Seal a honey outlet to the outside of a drum. The drum's wall is polished sheet, 175 mm in radius, with a 44.5 mm hole. The outlet has a 44.4 mm neck through that hole and a 56 mm flange whose back is curved to match the wall. A nut inside, tightened by hand, draws the flange up until it stands 2 mm off the wall.

Honey stands up to 150 mm above the outlet, about 2 kPa. The seal touches it, is washed at 60 °C, and is taken off and refitted by the user every season or so. Nobody should be able to fit it the wrong way round. One is used per drum, with 3,000 drums a year.

At 2 kPa the seal needs an even squeeze more than a strong one, and a hand nut can't give much force. A soft flat ring does this. I choose silicone, which is fit for food and takes the hot wash.

The sheet is 2.5 mm thick, so the 2 mm gap squeezes it by 20%. The ring is 56 mm outside, flush with the flange, and 45 mm inside, which slips over the neck with 0.3 mm to spare all round. That leaves 5.5 mm of width to seal on.

It is cut flat with a steel-rule die and takes the wall's curve when it is clamped. A moulded, curved ring would cost a mould and could be fitted a quarter turn out; the flat one fits at any angle and either way up.

The part in CadQuery (millimetres):

```python
"""Outer gasket. A plain flat ring, as it lies on the wall."""

import cadquery as cq

DRUM_R = 175
FLANGE_D = 56
GASKET_BORE = 45
GASKET_T = 2.5
GASKET_SQUEEZE = 0.5
FLANGE_AT = DRUM_R + GASKET_T - GASKET_SQUEEZE


def wall(r, at):
    """An upright cylinder about the drum's axis, for a piece whose origin is at that distance from it."""
    return cq.Workplane("XZ", origin=(0, FLANGE_D, -at)).circle(r).extrude(2 * FLANGE_D)


def make_ring(bore, outside, h):
    return cq.Workplane("XY").circle(outside / 2).circle(bore / 2).extrude(h)


ring = make_ring(GASKET_BORE, FLANGE_D, 20).translate((0, 0, -10))
middle = wall(DRUM_R + GASKET_T / 2, FLANGE_AT).faces("%CYLINDER").val()
face = middle.intersect(ring.val()).Faces()[0]
gasket = cq.Workplane(obj=face.thicken(GASKET_T / 2)).union(
    cq.Workplane(obj=face.thicken(-GASKET_T / 2))
)

result = gasket
```
